The second of four thin cylinders that reflect heat inside a vacuum furnace at up to 1315 °C. Datum: the axis; y runs rearward; angles run from the right over the top.
- Radius 430, between spacer hoops of 6 mm wire. A plate closes the rear at y = 1055.
- Moving with the surrounding drum: nozzles 38 in diameter at 22.5° + 45°k, y = 224 to 832, pitch 152; sleeves 16 in diameter every 45° except 90°, y = 148 to 908, pitch 152, and at 83°, y = 224, 528, 832.
- Standing still: tubes 35 at 97°, y = 148 to 908, pitch 152; probes 8 at 45°, y = 224, 528, 680, 832; posts 25, downward at x = 0 and ±210, y = 224, 528, 832.
- The drum grows 1.5% rearward from y = 30; the shield may differ from it by 0.75%. Sideways, tubes, probes and posts shift 1, 5.9 and 3.2.
- Neighbouring shields are open at 349° and 169°. 12 a year.

So close to the heaters only a refractory metal keeps its shape, so this is molybdenum foil, 0.5 mm thick, cut by laser and rolled. Welded molybdenum turns brittle, so the seam stays open by 12 mm. It lies at 18°, between a row of sleeves and a row of nozzles, and away from the neighbours' seams, so heat finds no straight way out.

The shield runs from y = 36 to 1049. The middle row of nozzles, at y = 528, locates it through holes of 39. Openings ahead of that row and behind it are lengthened according to their distance from it: at the outer sleeves 380 × 0.0075 = 2.9 mm, so 3 mm each way.

What stands still needs more. The rearmost tube's slot gets another 14 mm toward the front, because the drum carries the shield backward past it. Slot widths of 39, 22 and 33 for tubes, probes and posts leave 2, 7 and 4 mm a side.

The part in FreeCAD (millimetres):

```python
"""Second side shield."""

import math
import FreeCAD as App
import Part
from FreeCAD import Vector

BORE_R = 610
CLAMP_ANGLES = [22.5 + 45 * k for k in range(8)]
RING_Y = 30
BACK_Y = 1055
FOIL, SHIELD_RADII, SHIELD_Y = 0.5, (423, 430, 437, 443), (36, BACK_Y - 6)
SHIELD_GAP, SHIELD_SEAMS = 12, (349, 18, 169, 191)  # each shield has a seam to grow into
BAND_Y0 = 148
BAND_PITCH = 152
BAND_Y = [BAND_Y0 + BAND_PITCH * k for k in range(6)]
GAP_Y = [y + BAND_PITCH / 2 for y in BAND_Y[:-1]]
ZONE_Y = GAP_Y[::2]
POWER_ANGLE, BRIDGE_ANGLE = 97, 83
SUPPORT_ANGLES = (135, 180, 225, 270, 315, 0, 45)
SLEEVE_D = 16
NOZZLE_BODY = 38
PROBE_ANGLE = 45
PROBE_Y = (*ZONE_Y, GAP_Y[3])
HEARTH_X = 210
GROWTH = 0.015
SLIP = 0.0075
POWER_HOLE, PROBE_HOLE, POST_HOLE = 39, 22, 33  # widths of the slots in which the walls grow past what stands in the cold chamber


def open_ring(section, seam, gap):
    """Revolves a face about the y axis, and leaves it open over gap degrees at the angle seam."""
    start = section.rotated(Vector(0, 0, 0), Vector(0, 1, 0), gap / 2 - seam)
    return start.revolve(Vector(0, 0, 0), Vector(0, 1, 0), 360 - gap)


def foil_ring(r, ys, seam, gap):
    corners = [(r, ys[0]), (r, ys[1]), (r + FOIL, ys[1]), (r + FOIL, ys[0]), (r, ys[0])]
    section = Part.Face(Part.makePolygon([Vector(x, y, 0) for x, y in corners]))
    return open_ring(section, seam, gap)


def radial(angle, r, y):
    """A place on the chamber whose z points outward; angles run from +x over the top."""
    turn = App.Placement(Vector(0, 0, 0), App.Rotation(Vector(0, 1, 0), 90 - angle))
    return turn * App.Placement(Vector(0, y, r), App.Rotation())


POSTS = [(x, y) for x in (0, -HEARTH_X, HEARTH_X) for y in ZONE_Y]


def slipping(ys, slip=SLIP):
    """From and to along the axis: a side shield is held at the middle row of nozzles, and slips either way past all else."""
    return [tuple(y + s * math.ceil(slip * abs(y - ZONE_Y[1])) for s in (-1, 1)) for y in ys]


def growing(ys, slip):
    """From and to along the axis: so much of a wall moves past what stands in the cold chamber."""
    return [(first - math.ceil(GROWTH * (y - RING_Y)), last) for y, (first, last) in zip(ys, slipping(ys, slip))]


def passages(slip=0):
    """Width, angles and spans of the slots for power tubes and thermocouples."""
    return [(POWER_HOLE, [POWER_ANGLE], growing(BAND_Y, slip)), (PROBE_HOLE, [PROBE_ANGLE], growing(PROBE_Y, slip))]


def post_passes(slip=0):
    return [(x, *growing([y], slip)) for x, y in POSTS]


def axial_slot(wide, span, x=0):
    """A slot face in the xy plane, round where the span has no length."""
    h = wide / 2
    y0, y1 = span
    if y0 == y1:
        return Part.Face(Part.Wire(Part.makeCircle(h, Vector(x, y0, 0))))
    a, b = Vector(x + h, y0, 0), Vector(x + h, y1, 0)
    c, d = Vector(x - h, y1, 0), Vector(x - h, y0, 0)
    return Part.Face(Part.Wire([
        Part.LineSegment(a, b).toShape(),
        Part.Arc(b, Vector(x, y1 + h, 0), c).toShape(),
        Part.LineSegment(c, d).toShape(),
        Part.Arc(d, Vector(x, y0 - h, 0), a).toShape(),
    ]))


SUPPORT_ROWS = [(SUPPORT_ANGLES, BAND_Y), ([BRIDGE_ANGLE], ZONE_Y)]
SHIELD_OPENINGS = [*passages(SLIP), (NOZZLE_BODY + 1, CLAMP_ANGLES, slipping(GAP_Y)), *((SLEEVE_D + 2, angles, slipping(ys)) for angles, ys in SUPPORT_ROWS)]


def wall_slots(r, openings, posts):
    slots = []
    for wide, angles, spans in openings:
        for span in spans:
            slot = axial_slot(wide, span).translated(Vector(0, 0, -15)).extrude(Vector(0, 0, 30))
            for a in angles:
                slots.append(slot.transformed(radial(a, r, 0).toMatrix()))
    for x, span in posts:
        slot = axial_slot(POST_HOLE, span, x).translated(Vector(0, 0, -BORE_R))
        slots.append(slot.extrude(Vector(0, 0, BORE_R)))
    return slots


layer = 1

r = SHIELD_RADII[layer]
shield = foil_ring(r, SHIELD_Y, SHIELD_SEAMS[layer], math.degrees(SHIELD_GAP / r))
shield = shield.cut(wall_slots(r, SHIELD_OPENINGS, post_passes(SLIP)))

result = shield
Part.show(result)
```
